- Two a year, one behind each shank of a pair of walking legs.
- Job: take the lower end of the knee's air muscle and pass its pull to two rods.
- Datum: the muscle pin's axis in the leg's middle plane; x ahead, y across, z up.
- Rods: 8 mm, upright at x = 14, y = ±33, with seats 3.2 mm wide and 1.2 mm deep on their front sides at z = ±4.5.
- Pin: 7.96 mm, its 10 mm head and its clip 18 mm apart; it comes in from the side.
- Muscle's eye: 8 mm thick, 8 mm in radius, pulling upward.
- Load: 910 N, up to 14° off the rods' line.
- Ahead of the part, another muscle and its hose fitting swing back as far as x = 29 in the middle.
- The hold must not depend on friction.

The pin lies between two rods, so the part is a bridge 78 mm wide and 24 mm high, milled from 6061-T6.

A fork 18 mm wide with an 8.4 mm slot stands in its middle. The metal beside the fork is cut away behind x = 12.5, which leaves room for the pin's head and clip. The ears behind the rods have 10.2 mm holes, through which pin and head pass from the side.

A scoop in front, 40 mm wide and 6 mm deep, gives more room to the muscle ahead. It thins the bridge to 3.5 mm, and there the pull twists it: 910 × 14/2 = 6.4 N m a side, or 3 × 6400/(24 × 3.5²) = 65 MPa of shear. Bending adds about 100 MPa; the alloy yields at 275.

Each rod passes an 8.1 mm bore and is held by two M3 screws with their tips in its seats. The four tips share the pull, about 230 N each.

CAD program (build123d, mm):

```python
"""Rear clamp. The fork in its middle takes the muscle's pin, which comes in through the hole in either outer ear."""

from build123d import *

REAR_ROD_Y = 33
ROD_BOSS_R = 6
PIN_D = 8
PIN_HEAD_D = 10
CLAMP_H, CLAMP_W, CLAMP_BORE, FORK_GAP = 24, 18, 8.1, 8.4
REAR_CLAMP_W = 2 * (REAR_ROD_Y + ROD_BOSS_R)
REAR_EAR_Y, REAR_EAR_HOLE, SCOOP_W, SCOOP_DEEP = REAR_ROD_Y - ROD_BOSS_R, PIN_HEAD_D + 0.2, 40, 6  # the scoop clears the ankle muscle
REAR_REACH = 14
CLAMP_NOSE = 8
FORK_DEEP = 12.5
REAR_CLAMP_RODS = [(REAR_REACH, REAR_ROD_Y), (REAR_REACH, -REAR_ROD_Y)]
LOCK_SCREWS = {"Long lock screw": 4.5, "Short lock screw": -4.5}


def clamp_side(front):
    """Side view of a clamp: a round ear about the pin and a square body as far as front."""
    with BuildSketch(Plane.XZ) as side:
        Circle(CLAMP_H / 2)
        Rectangle(front, CLAMP_H, align=(Align.MIN, Align.CENTER))
    return side.sketch


def make_clamp(width, rods):
    """A fork for a muscle's eye, which is slid on to the rods and locked to each by two screws."""
    front = rods[0][0] + CLAMP_NOSE
    with BuildPart() as clamp:
        extrude(clamp_side(front), width / 2, both=True)
        with Locations((FORK_DEEP, 0, 0)):
            Box(2 * CLAMP_H, FORK_GAP, CLAMP_H, align=(Align.MAX, Align.CENTER, Align.CENTER), mode=Mode.SUBTRACT)
        with Locations(Plane.XZ):
            Hole(PIN_D / 2)
        with Locations(*rods):
            Hole(CLAMP_BORE / 2)
        with Locations(*[Plane((front, y, z), z_dir=(1, 0, 0)) for x, y in rods for z in LOCK_SCREWS.values()]):
            Hole(3 / 2, CLAMP_NOSE)
    return clamp.part


with BuildPart() as clamp:
    add(make_clamp(REAR_CLAMP_W, REAR_CLAMP_RODS))
    with Locations(*[(FORK_DEEP, side * (CLAMP_W / 2 + REAR_EAR_Y) / 2, 0) for side in (1, -1)]):
        Box(2 * CLAMP_H, REAR_EAR_Y - CLAMP_W / 2, CLAMP_H, align=(Align.MAX, Align.CENTER, Align.CENTER), mode=Mode.SUBTRACT)
    with Locations(*[Plane((0, side * REAR_CLAMP_W / 2, 0), z_dir=(0, side, 0)) for side in (1, -1)]):
        Hole(REAR_EAR_HOLE / 2, REAR_CLAMP_W / 2 - REAR_EAR_Y)
    with Locations((REAR_REACH + CLAMP_NOSE, 0, 0)):
        Box(2 * SCOOP_DEEP, SCOOP_W, CLAMP_H, mode=Mode.SUBTRACT)

result = clamp.part
```
